Closes a milling spindle's housing and carries the tool-release cylinder; 400 yearly. Distances run rearward from the housing's end.

- Housing: 95.008 mm bore, bearing 10 mm inside. Four 6 × 20 mm shoulder screws on a 113 mm circle, with 9.5 mm springs 14 mm long under their heads, let the cover back off 0.5 mm.
- Turning: 80 mm nut up to 16 mm; M60 thread up to 18 mm; 57.95 mm shaft behind it; release ring, 74 mm outside, its skirt bored 66 mm, 9 mm deep. The skirt's edge moves from 31 to 24.5 mm.
- Cylinder: seat at 39 mm, bore 100 mm, eight M6 screws on 113 mm.
- Piston: stops at 46.5 mm. Fourteen 8 mm springs on an 88 mm circle, 43 mm long when pressed, sit 18 mm deep in it. Stop and springs load the cover with 6.5 kN.
- Three M8 sensors at 24.5, 28 and 30.25 mm read the skirt's edge.
- Largest diameter 127 mm.

Oil flung off the skirt must leave by a G1/8 port, not reach the bearings.

The cover must float, hold the cylinder and keep leaked oil from the bearings. It is turned from C45 and drilled. Strength is no issue: 6.5 kN over eight M6 screws is 810 N each.

A 94.9 mm spigot, 8 mm long, guides it in the housing and stops 2 mm short of the bearing. Behind it the body is 126 mm across. A second spigot of 99.95 mm centres the cylinder, and its end stops the piston.

The oil is caught in a ring-shaped gutter between 63 and 77 mm diameter. Its inner rim is 12.5 mm high and reaches under the skirt, 1.5 mm clear of its bore and, at full release with the cover backed off, 1 mm clear of its bottom. The rim passes the shaft with a gap of 0.33 mm. The port's 5 mm hole opens at the gutter's floor. That floor lies ahead of all three sensors, so they see only the skirt. The gutter drains by gravity with the spindle upright, nose down; on a level spindle the port would have to point down.

The 14 spring pockets are 25 mm deep. They use an 18° spacing with six places left free, four of them for the sensors and the port. The four float pockets leave 6 mm of floor under their springs.

The part in FreeCAD (millimetres):

```python
"""Rear cover.

z = 0 is the front end of the spigot, 8 mm ahead of the housing's end, and z runs rearward.
Names that end in _Z count from the spindle nose.
"""

import FreeCAD as App
import Part
from FreeCAD import Vector

RUN = 0.05
LABYRINTH = 0.6
EDGE = 0.5
M6 = (6, 1)
G18 = (9.73, 0.907)
PORT_SEAT, PORT_DEPTH = (16, 1), 9  # G1/8 port
EIGHT = range(0, 360, 45)
OVERTRAVEL = 1.5
RELEASE = 5
STROKE = OVERTRAVEL + RELEASE
REAR_OD = 95
SLIDE_D = 58
HOUSING_Z = 41
HOUSING_L = 287
RELEASE_Z = 359
CYLINDER_D = 126
CYLINDER_Z = 367
CYLINDER_CIRCLE = 113
CYLINDER_THREAD_L = 24
PISTON_D = 100
SKIRT_BORE = 77
SPIGOT_L, REAR_COVER_L, NUT_BORE, LIP_AT, GUTTER_AT, RIM_AT, RIM_D = 8, 54.5, 83, 25.5, 27.5, 40, 63
REAR_COVER_Z = HOUSING_Z + HOUSING_L - SPIGOT_L
SEAM_AT = CYLINDER_Z - REAR_COVER_Z
LEAK_ANGLE, LEAK_AT, LEAK_D, LEAK_L = 288, GUTTER_AT + 2, 5, 26  # drains the gutter and vents the piston's dry side
FLOAT_ANGLES = range(33, 360, 90)
FLOAT_SCREW_L = 20
FLOAT_CLEAR = 6.3
FLOAT_POCKET_D = 10.5
FLOAT_SPRING_L = 14
FLOAT_FLOOR_AT = SPIGOT_L + FLOAT_SCREW_L - FLOAT_SPRING_L
SENSOR_THREAD = (8, 1)
SENSOR_ANGLES = (72, 108, 162)
SENSOR_TRAVELS = (OVERTRAVEL / 2, 2 * OVERTRAVEL, STROKE)
SENSOR_L = (CYLINDER_D - SKIRT_BORE) / 2 + 1
SPRING_CIRCLE = 88
POCKET_D = 8.5
COVER_POCKET_DEEP = 25
SPRING_ANGLES = [angle for angle in range(0, 360, 18) if angle % 180 not in SENSOR_ANGLES]
REAR_COVER = ([(REAR_OD - 2 * RUN, 0, EDGE), (REAR_OD - 2 * RUN, SPIGOT_L), (CYLINDER_D, SPIGOT_L, EDGE), (CYLINDER_D, SEAM_AT, 0.2),
               (PISTON_D - RUN, SEAM_AT), (PISTON_D - RUN, REAR_COVER_L, EDGE)],
              [(NUT_BORE, 0, EDGE), (NUT_BORE, LIP_AT), (SLIDE_D + LABYRINTH, LIP_AT, 2), (SLIDE_D + LABYRINTH, RIM_AT, 0.3),
               (SKIRT_BORE, RIM_AT), (SKIRT_BORE, REAR_COVER_L, 0.3)])
REAR = App.Rotation()
RIM = App.Rotation(Vector(0, 1, 0), 90)


def around(circle, angles, z, facing):
    """Places on a circle whose z axes point to the front, to the rear or out of the rim."""
    turns = [App.Rotation(Vector(0, 0, 1), angle) for angle in angles]
    return [App.Placement(turn.multVec(Vector(circle / 2, 0, z)), turn * facing) for turn in turns]


def sensor_places(circle):
    """Places of the three sensors in the rear cover."""
    return [around(circle, [angle], RELEASE_Z - travel - REAR_COVER_Z, RIM)[0] for angle, travel in zip(SENSOR_ANGLES, SENSOR_TRAVELS)]


def section(outside, inside):
    """Half the section of a turned piece."""
    corners = outside + inside[::-1]
    ends = [Vector(corner[0] / 2, 0, corner[1]) for corner in corners]
    points = []
    for i, corner in enumerate(corners):
        if len(corner) == 3:
            for neighbour in (ends[i - 1], ends[(i + 1) % len(ends)]):
                points.append(ends[i] + (neighbour - ends[i]).normalize() * corner[2])
        else:
            points.append(ends[i])
    return Part.Face(Part.makePolygon(points + points[:1]))


def groove(face_d, floor_d, width, middle):
    base = Vector(0, 0, middle - width / 2)
    return Part.makeCylinder(max(face_d, floor_d) / 2, width, base).cut(Part.makeCylinder(min(face_d, floor_d) / 2, width, base))


def core(thread):
    return round(thread[0] - thread[1], 1)


def hole(d, depth, above=0):
    """Cutter that goes down from the origin; above is its length over the face."""
    return Part.makeCylinder(d / 2, depth + above, Vector(0, 0, above), Vector(0, 0, -1))


def tapped_hole(thread, depth, run_out=3):
    d, pitch = thread
    countersink = Part.makeCone(d / 2 + EDGE, d / 2, EDGE, Vector(0, 0, 0), Vector(0, 0, -1))
    return hole(d, depth).multiFuse([countersink, hole(core(thread), depth + run_out * pitch)]).removeSplitter()


def counterbored_hole(d, head_room, depth):
    return hole(d, depth).fuse(hole(head_room[0], head_room[1], above=1)).removeSplitter()


def port(bore, depth):
    """G1/8 port with its flat seat."""
    return counterbored_hole(bore, PORT_SEAT, depth).multiFuse([
        hole(G18[0], PORT_SEAT[1] + PORT_DEPTH),
        hole(core(G18), PORT_SEAT[1] + PORT_DEPTH + 1.5),
    ]).removeSplitter()


def placed(tool, places):
    return [tool.transformed(place.toMatrix()) for place in places]


cover = section(*REAR_COVER).revolve(Vector(0, 0, 0), Vector(0, 0, 1), 360)
# the gutter keeps leaked oil from the bearings; its floor lies clear of the sensors' faces
cover = cover.cut(groove(SKIRT_BORE, RIM_D, RIM_AT - GUTTER_AT, (RIM_AT + GUTTER_AT) / 2)).removeSplitter()

holes = placed(port(LEAK_D, LEAK_L), around(CYLINDER_D, [LEAK_ANGLE], LEAK_AT, RIM))
holes += placed(tapped_hole(M6, CYLINDER_THREAD_L), around(CYLINDER_CIRCLE, EIGHT, SEAM_AT, REAR))
holes += placed(counterbored_hole(FLOAT_CLEAR, (FLOAT_POCKET_D, SEAM_AT - FLOAT_FLOOR_AT), SEAM_AT),
                around(CYLINDER_CIRCLE, FLOAT_ANGLES, SEAM_AT, REAR))
holes += placed(hole(POCKET_D, COVER_POCKET_DEEP), around(SPRING_CIRCLE, SPRING_ANGLES, REAR_COVER_L, REAR))
holes += placed(counterbored_hole(SENSOR_THREAD[0], PORT_SEAT, SENSOR_L), sensor_places(CYLINDER_D))

result = cover.cut(holes).removeSplitter()
Part.show(result)
```
